Coolant must not get into the last joint of our robot wrist. We need a cap that carries the shaft seal in front of the reducer. Take the reducer's outer flange face as z 0, on its axis.

The flange is 144 across, with a nose of 110 standing 11 mm up. Sixteen M6 cap screws on a 130 circle, 18° apart in four groups with free places at 0, 90, 180 and 270°, clamp cap and reducer to the wrist. They are tightened to 10 N m, about 8.3 kN each. The wrist's bore, 144 across, ends at z 18.

The tool flange turns in the middle: its neck is 90 across, and its 150 mm disc begins at z 34. The neck stands on the reducer's output, which turns with it, is 92 across and ends at z 18. The seal is 90 x 110 x 12. Mass counts at this end of the arm. Yearly need: 400.

The cap is a stepped ring, turned from 6061-T6 bar for low weight, then drilled and painted.

Its lower part is 143.6 across, 0.2 mm a side clear of the wrist's bore, and ends flush with the wrist at z 18. A 110 mm recess, 12 deep, centres it on the reducer's nose and clears the nose by 1 mm.

The screw heads sit in 11 mm counterbores at z 9, so they end at z 15, below the rim. Under each head the pressure is 8300 / 44 = 190 MPa, which 6061-T6 bears.

The counterbores reach in to radius 59.5, so the neck that holds the seal is 118 across and just clears them. That leaves 4 mm of wall round the 110 mm seal seat, which is 12.5 deep. The neck ends at z 33.5, half a millimetre from the turning disc. This narrow gap keeps chips and direct splash off the seal lip.

Metal on metal alone doesn't seal the face between cap and reducer at z 0. Coolant that stands in the counterbores or in the gap round the rim would creep along this face and over the nose, and so get in behind the shaft seal. The cap is therefore fitted with a thin, unbroken bead of liquid gasket on a 118 mm circle, in the 5.9 mm of flat face between the recess and the screw holes, and that face is masked when the cap is painted.

CAD program (OpenSCAD, mm):

```openscad
/* J6 seal cap. */

$fn = 96;

FLANGE_X = 170;
LEAD_IN = 0.8;
CLEAR = 6.6;  // M6
SPOT = 11;
J6_REDUCER_OD = 144;
J6_REDUCER_FLANGE = 12;
J6_REDUCER_PILOT = 110;
J6_REDUCER_OUT = 30;
J6_REDUCER_PCD = 130;
J6_REDUCER_SCREWS = 16;
NOSE_GAP = 7;  // the carrier stands this far out of its case
J6_SEAL_OD = 110;  // DIN 3760
J6_SEAL_WIDTH = 12;
WRIST_X1 = 130;
J6_SEAT_X = 100;
J6_SCREW_SEAT = 9;
NECK_R = 59;
FLANGE_T = 24;

NECK_X = J6_SEAT_X + J6_REDUCER_FLANGE;
NECK_STEP = WRIST_X1 - NECK_X;
NECK_TOP = FLANGE_X - FLANGE_T - 0.5 - NECK_X;
NECK_NOSE = J6_REDUCER_OUT - J6_REDUCER_FLANGE - NOSE_GAP + 1;
NECK_SEAT = NECK_TOP - J6_SEAL_WIDTH - 0.5;

// The face on z = 0 stays free of paint; it is fitted with an unbroken bead of liquid gasket, 118 across, inside the screw holes
module neck() {
    pilot_r = J6_REDUCER_PILOT / 2;
    outer_r = J6_REDUCER_OD / 2 - 0.2;
    seal_r = J6_SEAL_OD / 2;

    rotate_extrude($fn = 288)
        polygon([
            [seal_r - 5, NECK_NOSE],
            [pilot_r, NECK_NOSE],
            [pilot_r, LEAD_IN], [pilot_r + LEAD_IN, 0],
            [outer_r - 0.5, 0], [outer_r, 0.5],
            [outer_r, NECK_STEP - 0.3], [outer_r - 0.3, NECK_STEP],
            [NECK_R, NECK_STEP],
            [NECK_R, NECK_TOP - 0.5], [NECK_R - 0.5, NECK_TOP],
            [seal_r + LEAD_IN, NECK_TOP], [seal_r, NECK_TOP - LEAD_IN],
            [seal_r, NECK_SEAT],
            [seal_r - 5, NECK_SEAT]
        ]);
}

// four groups, with a free place after each
module case_screws() {
    places = J6_REDUCER_SCREWS + 4;
    for (k = [0 : places - 1])
        if (k % (J6_REDUCER_SCREWS / 4 + 1) != 0)
            rotate([0, 0, 360 * k / places])
                translate([J6_REDUCER_PCD / 2, 0, 0])
                    children();
}

module screw_cut() {
    // screw seat
    translate([0, 0, J6_SCREW_SEAT])
        cylinder(d = SPOT, h = NECK_STEP - J6_SCREW_SEAT + 1);
    // screw hole
    translate([0, 0, -0.5])
        cylinder(d = CLEAR, h = J6_SCREW_SEAT + 1.5);
}

difference() {
    neck();
    case_screws() screw_cut();
}
```
